Grip and frame of a hand-held eight-channel pipette, 20,000 a year. Millimetres; heights from its foot, x toward the ejector.
- M20 × 1: head's adapter up to 8, counter seat from 13.5, stopped at 18.
- Counter rings, 17.1 across, at 31–55, read through 6.8 × 28.8 from 25.8; carry axle 1.5 × 20 at x 11.2 from 30.8; detent ring backed at 56.8.
- Volume nut, 17.2 across: slides 18 unturned, stops upward at 79.5.
- Blow-out sleeve, 13.2 across under a 16.5 flange, lands at 81.3 with 40 N, inside a spring 16.2 across that stands there too; M18 × 1 calibration nut above 96.5.
- Finger rest: turns ±60° on 22.4 at 89–102, 16° stop lug, snap retainer above, thrust ring below from 86, O-ring 20 × 1.5 at 92.
- Ejector pinion, module 0.6, 10 teeth, 25°, at x 14.3, height 81, rolls 5 down under 25 N; its spring stands at x 15.5, height 54.5.
- Pusher guide: two lips, at x 8.3–9.3 and from 7.4 outward on either side, slide 10 down in grooves and stop at 62.
- Fascia 15.5 × 59.4 from 1.6, over a 10 × 19 × 0.25 tag from 2.4 and an 8.6 × 30.6 × 1.05 window from 24.9.
- Wiped with 70% ethanol.

Three screwed parts, a sliding nut and a rack must all line up, so I make the frame as one injection moulding. PP-GF30 is stiff and stands ethanol.

A ledge 1.8 mm thick with an 8 mm hole divides the inside. The volume nut stops under it and the blow-out sleeve lands on it. Taken as a strip loaded at the hole's edge, 4.3 mm from the wall, it sees at most 6 × 40 × 4.3 / (2π × 8.3 × 1.8²) = 6.1 MPa.

Below the ledge the bore narrows from 18.7 to 17.5 mm, so that the core draws out through the foot. Four ribs there keep the nut from turning, and two of them have a step that backs the detent ring.

On the neck, a 136° slot gives the 16° lug its ±60°, and a 20.7 mm bead holds the retainer. The pinion rolls on five rack teeth moulded into a recess in the side.

One weak spot is the 0.9 mm wall between the M20 thread and the tag's recess.

The part in build123d (millimetres):

```python
"""Handle."""

from math import cos, degrees, pi, radians, sin, tan
from build123d import *

DRAFT = 0.6
SLOPE = tan(radians(DRAFT))
PLAY = 0.1
PRESS, WELD = 0.04, 0.15  # a side: a press fit, and what melts in an ultrasonic shear joint
ON = (Align.CENTER, Align.CENTER, Align.MIN)
EJECT = 10
SWIVEL = 60
RELEASE = EJECT / 2
FOOT_R = 12.2
SHOULDER_R = 12.9
SHOULDER_Z = 86
RETAINER_Z = 102
HANDLE_H = 104.5
JOURNAL_R, CROWN_R, REST_R, REST_SEAL_Z, LUG_ANGLE, LUG_H = 11.2, 10, 13.2, 92, 16, 2.5
PANE_W, PANE_Z, PANE_H, PANE_R, PANE_PEGS = 15.5, 1.6, 59.4, 11.15, (23.1, 58.3)
DISPLAY = 6.8, 25.8, 28.8  # width, sill, height
TAG_W, TAG_Z, TAG_H, TAG_T = 10, 2.4, 19, 0.25
ADAPTER_D = 20
CALIBRATION_D = 18
BORE_R = 9.37
BORE_Z = 18
LEDGE_Z = 79.5
LEDGE_TOP = 81.3
CALIBRATION_Z = 96.5
BRAKE_Z = 103
LEAD_IN = 0.4
COUNTER_Z = 31
RING_PITCH = 7
COUNTER_M = 0.8
RING_TEETH = 20
CARRY_TEETH = 8
PIN_D = 1.5
AXLE_L = 20
CARRY_X, CARRY_Z, CARRY_GAP = COUNTER_M * (RING_TEETH + CARRY_TEETH) / 2, COUNTER_Z + 2.8, 8.6
AXLE_Z = CARRY_Z + RING_PITCH - AXLE_L / 2
UNITS_Z = COUNTER_Z + 2 * RING_PITCH
UNITS_H = 9.7
RIB_R = 7.9
BACKING_R = 7
CLICK_ANGLE = 38
CLICK_Z = UNITS_Z + UNITS_H + 0.2
DETENT_T = 0.15
NOSE_R, NOSE_ANGLE, NOSE_FLAT, NOSE_PRELOAD = 2, 45, 0.5, 0.4
NOSE_DROP = (2 * NOSE_R + DETENT_T) * (1 - cos(radians(NOSE_ANGLE))) + NOSE_FLAT * sin(radians(NOSE_ANGLE))
DETENT_Z = CLICK_Z + (NOSE_R + DETENT_T) * (1 / cos(radians(CLICK_ANGLE)) - 1) + NOSE_DROP - NOSE_PRELOAD
EDGE_X = 8.3
GEAR_M = 0.6
GEAR_TEETH = 10
GEAR_ANGLE = 25
GEAR_W = 6
GEAR_X = 14.3
GEAR_Z = 81
GEAR_R = GEAR_M * GEAR_TEETH / 2
LIP_Y = 7.4
LIP_Z = 72
PERCH_X = 15.5
PERCH_W = 4.6
PERCH_Z = 54.5
PEG_R = 0.9


def turned(*points, mode=Mode.ADD, arc=360, toward=None):
    """Revolves (radius, z) corners about Z: all round, or a sector centred on an angle."""
    with BuildSketch(Plane.XZ.rotated((0, 0, 0 if toward is None else toward - arc / 2))) as section:
        Polygon(*points, align=None)
    return revolve(section.sketch, Axis.Z, arc, mode=mode)


def tube(inner, outer, z0, z1, **how):
    return turned((inner, z0), (outer, z0), (outer, z1), (inner, z1), **how)


def slab(x0, x1, width, z0, z1, y=0, mode=Mode.ADD):
    with Locations(((x0 + x1) / 2, y, z0)):
        return Box(abs(x1 - x0), width, z1 - z0, align=ON, mode=mode)


def rack(side, numbers, width):
    """Rack teeth and their backing on one side of the ejector pinion."""
    step, root = pi * GEAR_M, GEAR_X + side * (GEAR_R + 1.25 * GEAR_M)
    with BuildSketch(Plane.XZ) as teeth:
        with Locations([(root, GEAR_Z + (i + 0.5) * step) for i in numbers]):
            Trapezoid(1.6, 1.25, 90 - GEAR_ANGLE, rotation=90 * side, align=(Align.CENTER, Align.MIN))
    extrude(teeth.sketch, width / 2, both=True)
    slab(root, root + side * 0.5, width, GEAR_Z + numbers[0] * step, GEAR_Z + (numbers[-1] + 1) * step)


def bore_r(z):
    return BORE_R - SLOPE * (z - BORE_Z)


def handle_outside(gap=0, mode=Mode.ADD):
    return turned((0, 0), (FOOT_R + gap, 0), (SHOULDER_R + gap, SHOULDER_Z), (0, SHOULDER_Z), mode=mode)


def handle_bore():
    """M20 x 1 for adapter and counter seat, the counter's room, the ledge, the blow-out room and M18 x 1 for the calibration nut."""
    low, high, thread_z = ADAPTER_D / 2, CALIBRATION_D / 2, CALIBRATION_Z - 2
    with BuildPart() as bore:
        turned((0, 0), (10.9, 0), (10.9, 1), (low, 1), (low, BORE_Z), (BORE_R, BORE_Z), (bore_r(LEDGE_Z), LEDGE_Z), (4, LEDGE_Z),
               (4, LEDGE_TOP), (8.3, LEDGE_TOP), (8.45, thread_z), (high, thread_z), (high, BRAKE_Z - 1.5), (high + 0.05, HANDLE_H),
               (0, HANDLE_H), toward=0)
    return bore.part


def pane(gap):
    """The fascia's field on the front of the handle."""
    with BuildPart() as field:
        slab(-PANE_W / 2 - gap, PANE_W / 2 + gap, 8, PANE_Z - gap, PANE_Z + PANE_H + gap, y=-PANE_R)
        Cylinder(PANE_R, HANDLE_H, align=ON, mode=Mode.SUBTRACT)
    return field.part


def fascia_pegs(r, reach, mode):
    with BuildSketch(Plane.XZ.offset(PANE_R + 0.3)) as pegs:  # shear joints for ultrasonic welding
        with Locations([(0, z) for z in PANE_PEGS]):
            Circle(r)
    extrude(pegs.sketch, -reach, mode=mode)


def opening(width, z, high, margin=0, mode=Mode.SUBTRACT):
    """An upright oblong through the front of the handle."""
    with BuildSketch(Plane.XZ.offset(8)) as oblong:
        with Locations((0, z + high / 2)):
            Rectangle(width + 2 * margin, high + 2 * margin)
    return extrude(oblong.sketch, 6, taper=-DRAFT, mode=mode)


def make_window(margin=0.9):
    with BuildPart() as window:
        tube(PANE_R - 1.05, PANE_R, 0, PANE_H)
        opening(*DISPLAY, margin, Mode.INTERSECT)
    return window.part


with BuildPart() as handle:
    handle_outside()
    turned((0, SHOULDER_Z), (JOURNAL_R, SHOULDER_Z), (JOURNAL_R - 0.05, RETAINER_Z), (CROWN_R, RETAINER_Z), (CROWN_R, RETAINER_Z + 1.3),
           (CROWN_R + 0.35, RETAINER_Z + 1.3), (CROWN_R + 0.35, RETAINER_Z + 1.7), (CROWN_R, HANDLE_H), (0, HANDLE_H))
    add(handle_bore(), mode=Mode.SUBTRACT)
    # O-ring groove and stop slot for the finger rest
    tube(CROWN_R, REST_R, REST_SEAL_Z - 1, REST_SEAL_Z + 1, mode=Mode.SUBTRACT)
    tube(CROWN_R, REST_R, RETAINER_Z - LUG_H - 0.3, RETAINER_Z, arc=2 * SWIVEL + LUG_ANGLE, toward=90, mode=Mode.SUBTRACT)
    # Four ribs key the volume nut; two of them run through the detent spring and back it with a step
    for start, r, width, z in ((45, RIB_R, 1.6, CLICK_Z + 0.2), (45, BACKING_R, 1.2, DETENT_Z + DETENT_T), (135, RIB_R, 1.6, DETENT_Z + 1.7)):
        with BuildSketch(Plane.XY.offset(z)):
            with PolarLocations(r + 1, 2, start):
                Rectangle(2, width)
        extrude(amount=LEDGE_Z - z, taper=-DRAFT)
    # Recesses for fascia, tag and window
    add(pane(PLAY), mode=Mode.SUBTRACT)
    fascia_pegs(PEG_R - WELD, 3, Mode.SUBTRACT)
    fascia_pegs(PEG_R, 0.3 + LEAD_IN, Mode.SUBTRACT)
    tube(PANE_R - TAG_T, PANE_R + 1, TAG_Z - PLAY, TAG_Z + TAG_H + PLAY, arc=degrees((TAG_W + 0.3) / PANE_R), toward=-90, mode=Mode.SUBTRACT)
    add(make_window(1), mode=Mode.SUBTRACT)
    opening(*DISPLAY)
    # Opening for the carry pinions, and press seats for their axle
    slab(7, 14, CARRY_GAP, CARRY_Z - PLAY, CARRY_Z + 2 * RING_PITCH, mode=Mode.SUBTRACT)
    with BuildSketch(Plane.XY.offset(AXLE_Z - PLAY)):
        with Locations((CARRY_X, 0)):
            Circle(PIN_D / 2 - PRESS)
            Rectangle(2, PIN_D - 2 * PRESS, align=(Align.MIN, Align.CENTER))
    extrude(amount=AXLE_L + 2 * PLAY, mode=Mode.SUBTRACT)
    # Fixed rack, perch of the ejector spring, and grooves for the pusher guide
    with BuildSketch(Plane.YZ.offset(GEAR_X - GEAR_R - 1.25 * GEAR_M)):
        with Locations((0, GEAR_Z - RELEASE / 2)):
            Rectangle(GEAR_W + 0.6, RELEASE + 8)
    extrude(amount=3, taper=-3, mode=Mode.SUBTRACT)
    rack(-1, range(-4, 1), GEAR_W + 1)
    slab(12, PERCH_X + 2.1, PERCH_W, PERCH_Z - 2, PERCH_Z)
    for side in (-1, 1):
        slab(EDGE_X - 0.15, EDGE_X + 1.15, 4, LIP_Z - EJECT, SHOULDER_Z, y=side * (LIP_Y + 1.85), mode=Mode.SUBTRACT)

result = handle.part
```
